We want at least 50 kg of fixed counterweight in the pocket ahead of the steering tube, as a stack of eight equal pieces side by side: 960 a year. Seen from the side, take x forward from the steering axis and z up from the lower deck's top face. The tube's radius is 44 mm. The lower deck ends at x = 100 and is 20 mm thick; the upper deck's underside is at z = 143. In front, the column comes down onto its shelf: keep behind the line of that shelf's rear edge, which leans back 15° through (234, 143) and (304, −120). Below, keep outside a wheel arch of 270 mm radius about (58, −294). A 30 mm tie bar crosses at (217, 73). The side cheeks are 236 mm apart, and a cable needs 15 mm beside the stack.

Weight in an awkward pocket is all that is asked, so plain S235 plate does it, laser-cut to the pocket's side view. Eight thicknesses of 25 mm make 200 mm, which leaves 18 mm at each cheek for the cable.

The rear edge stands at x = 50, 6 mm clear of the steering tube. The front edge leans with the column and keeps 3 mm behind the line of its shelf. Ahead of the deck the slab drops 15 mm and then follows the wheel arch down to z = −120, using room that a rectangle would waste. Each slab weighs about 7.2 kg, so the stack is 58 kg.

The slab's top lies at z = 141, 2 mm under the upper deck. At the pocket's full height, 143 mm, one that is cut slightly over size would hold up that deck; the gap costs the whole stack 0.6 kg.

The tie bar has a 33 mm way, open to the front edge. Only 50 mm of the slab rests on the deck, so it is welded there.

The model, in CadQuery:

```python
"""Ballast slab, from the side: x forward from the steering axis, y up from the floor; the lower deck's top face is at y = 385."""

import math
import cadquery as cq

PIVOT_X, PIVOT_Z = 65, 1545  # boom pivot
LEAN = 15  # the column leans back
CLEAR = {3: 3.4, 4: 4.5, 5: 5.5, 6: 6.6, 8: 9, 10: 11, 12: 13.5, 16: 17.5, 20: 22, 30: 33}  # ISO 273 medium
BALLAST_GAP = 3
TIE_D = 30
TIE_BARS = [(-82, 458), (217, 458)]
DECK_T = 20
DECK_Z = 528
LOW_DECK_Z = 365
SHELF_L = 200
SLAB_T = 25
SLAB_X = 50
SLAB_PLAY = 2  # under the upper deck, for a slab that is cut over size
SLAB_UNDER = [(104, 370), (225, 320), 265]


def cos(a): return math.cos(math.radians(a))


def tan(a): return math.tan(math.radians(a))


def slant(ahead, z):
    """The point at height z on a line parallel to the column."""
    return PIVOT_X + (PIVOT_Z - z) * tan(LEAN) + ahead / cos(LEAN), z


behind, sill, top = -SHELF_L / 2 - BALLAST_GAP, LOW_DECK_Z + DECK_T, DECK_Z - SLAB_PLAY

slab = (
    cq.Workplane("XY")
    .polyline([(SLAB_X, sill), (SLAB_UNDER[0][0], sill), *SLAB_UNDER[:2], slant(behind, SLAB_UNDER[2]), slant(behind, top), (SLAB_X, top)])
    .close()
    .extrude(SLAB_T)
)
tie_hole = cq.Workplane("XY").pushPoints(TIE_BARS[1:]).circle(CLEAR[TIE_D] / 2).extrude(SLAB_T)

# the tie bar's way is open to the front edge
tie_way = (
    cq.Workplane("XY")
    .box(SHELF_L / 2, CLEAR[TIE_D], SLAB_T, centered=(False, True, False))
    .rotate((0, 0, 0), (0, 0, 1), LEAN)
    .translate((*TIE_BARS[1], 0))
)

result = slab.cut(tie_hole).cut(tie_way)
```
